Air and dirt enter our hard-floor robot through an opening in its base, and this part lines it. Heights are from the floor; x points forward from the robot's centre.

The base is 2 thick, from z 7 to z 9. Its opening is 17.4 long and 72.4 wide, with 5.2 corners, centred at x 41.5. Above, a screwed plate presses down to z 10.2 round the opening. Its air passage runs from x 34 to 40 and is 70 wide. Screw posts behind it reach forward to x 28.2.

The part must seal base to plate and collect dirt over 15 x 70 mm at floor level. Grit that the air doesn't lift at once mustn't slip away behind the passage as the robot drives forward. It passes over tile joints and small lips without catching, and brush bristles flick against its ends. We need 100,000 a year.

One piece has to seal, line the opening and drag over floor joints, so it is an injection-moulded TPE.

A flange 1.5 thick lies on the base, up to z 10.5. The plate stops at z 10.2, so it squeezes the flange by 0.3 and seals it without a gasket. The flange is 3.4 wider than the slot all round, which keeps it clear of the screw posts.

Below, a collar fills the opening with 0.05 to spare each side and ends at z 6.3. Inside it the slot is 15 x 70; the flange closes the front part and leaves the 6 mm air passage at the rear.

A scraper lip follows the rear edge and turns the corners. It is 1.15 thick at its root and 5.7 high, so it folds back over an obstacle. It ends 0.6 above the floor: grains larger than that are pushed along until the air takes them. The front stays open to let dirt in.

The part in build123d (millimetres):

```python
"""Nozzle."""

from build123d import *

WALL, THIN, RIB = 2, 1.5, 1.2
LEAST_DRAFT = 0.6
BELLY = 7
FLOOR = BELLY + WALL
SLOT_X, SLOT_L, SLOT_W, SLOT_R = 41.5, 15, 70, 4
THROAT_L = 6  # the air rises through it at 8 m/s, which lifts grit and rice
THROAT_X = SLOT_X - (SLOT_L - THROAT_L) / 2


def level(z):
    return Plane.XY.offset(z)


def drafted(part, to, angle=LEAST_DRAFT, mode=Mode.ADD):
    """Extrudes the pending sketch up or down to a level. Its walls lean in by the draft on the way."""
    solids = []
    for face in part.pending_faces:
        start = face.center().Z
        prism = Solid.extrude(face, (0, 0, to - start))
        walls = [f for f in prism.faces() if abs(f.normal_at().Z) < 0.5]
        solids.append(prism.draft(walls, Plane((0, 0, start), z_dir=(0, 0, to - start)), angle))
    part.pending_faces, part.pending_face_planes = [], []
    add(solids, mode=mode)


def span(x0, x1, y0, y1, mode=Mode.ADD):
    """A rectangle between its edges."""
    with Locations(((x0 + x1) / 2, (y0 + y1) / 2)):
        Rectangle(abs(x1 - x0), abs(y1 - y0), mode=mode)


def slot_outline(grow=0):
    with BuildSketch() as outline:
        with Locations((SLOT_X, 0)):
            RectangleRounded(SLOT_L + 2 * grow, SLOT_W + 2 * grow, SLOT_R + grow)
    return outline.sketch


def throat_outline(grow=0):
    """The rear of the slot, which goes on up into the dust box"""
    with BuildSketch() as outline:
        add(slot_outline(grow))
        span(0, THROAT_X + THROAT_L / 2 + grow, -SLOT_W, SLOT_W, Mode.INTERSECT)
        fillet(outline.vertices().group_by(Axis.X)[-1], 1 + grow)
    return outline.sketch


rear = SLOT_X - SLOT_L / 2
with BuildPart() as nozzle:
    with BuildSketch(level(FLOOR)):
        add(slot_outline(3.4))
    extrude(amount=THIN)
    with BuildSketch(level(FLOOR)):
        add(slot_outline(RIB - 0.05))
    extrude(amount=BELLY - 0.7 - FLOOR)
    # scraper lip along the slot's rear edge
    with BuildSketch(level(BELLY - 0.7)):
        add(slot_outline(RIB - 0.05))
        add(slot_outline(), mode=Mode.SUBTRACT)
        span(0, rear + SLOT_R - 1, -SLOT_W, SLOT_W, Mode.INTERSECT)
    drafted(nozzle, 0.6)
    with BuildSketch(level(BELLY - 0.7)):
        add(slot_outline())
    extrude(amount=FLOOR - BELLY + 0.7, mode=Mode.SUBTRACT)
    with BuildSketch(level(FLOOR)):
        add(throat_outline())
    extrude(amount=THIN, mode=Mode.SUBTRACT)

result = nozzle.part
```
